Five rod joints on a palletizing robot have a bearing on a fixed pin. The joint's open side needs closing against cement dust and knocks, and the bearing's outer ring needs holding in its bore.

Depths are from the rod's outer face, inward.
- Bore 62 mm; the bearing's outer ring begins 10 mm down.
- Inside, fixed on the pin, is a shaft nut 45 mm across, from 10 to 3 mm down; the rod turns round it. The pin's end is level with the face.
- Round the bore the face is 108 to 110 mm across, with four M6 threads on an 88 mm circle.
- Hoses sweep past some joints and mustn't catch.
- The bearing has its own seals.
- The fitter takes the part off to reach the nut.

2,000 a year are needed.

One cap serves all five joints, which makes 2,000 a year: enough for a bar lathe, too few for a die. It is turned from 6061-T6, then drilled on the mill.

A spigot 10 mm long reaches down to the bearing's outer ring and keeps it in place. It is 61.8 mm across, so it slips into the 62 mm bore by hand. Inside it is 54 mm wide and leaves 4.5 mm round the nut. The hollow goes 2 mm above the rod's face, so the pin's end doesn't rub.

The disc is 108 mm across, no wider than the rod's rim, and 11 thick. Its four screw heads sink 6 mm and lie flush, with 5 mm of metal under them, and the outer edge has a 3 mm bevel. A passing hose finds nothing to catch on.

The part in CadQuery (millimetres):

```python
"""Pivot cap."""

import cadquery as cq

CLEAR = {5: 5.5, 6: 6.6, 8: 9, 10: 11, 12: 13.5, 16: 17.5}  # ISO 273 clearance holes
EDGE = 0.5
EYE_R = 55
EYE_BORE = 62
CAP_CIRCLE = (88, 4, 45)

circle_d, count, phase = CAP_CIRCLE

cap = (
    cq.Workplane("XY")
    .circle(EYE_R - 1)
    .extrude(11)
    .faces(">Z").edges().chamfer(3)
    .faces("<Z").edges().chamfer(EDGE)
)

# Hollow spigot that enters the eye's bore
cap = (
    cap.faces("<Z").workplane(origin=(0, 0, 0))
    .circle((EYE_BORE - 0.2) / 2)
    .extrude(10)
    .faces("<Z").workplane(origin=(0, 0, 0))
    .circle(27)
    .cutBlind(-12)
    .faces("<Z").edges().chamfer(EDGE)
)

# Screw holes with flat seats
cap = (
    cap.faces(">Z").workplane(origin=(0, 0, 0))
    .polarArray(circle_d / 2, phase, 360, count)
    .cboreHole(CLEAR[6], 11, 6)
)

result = cap
```
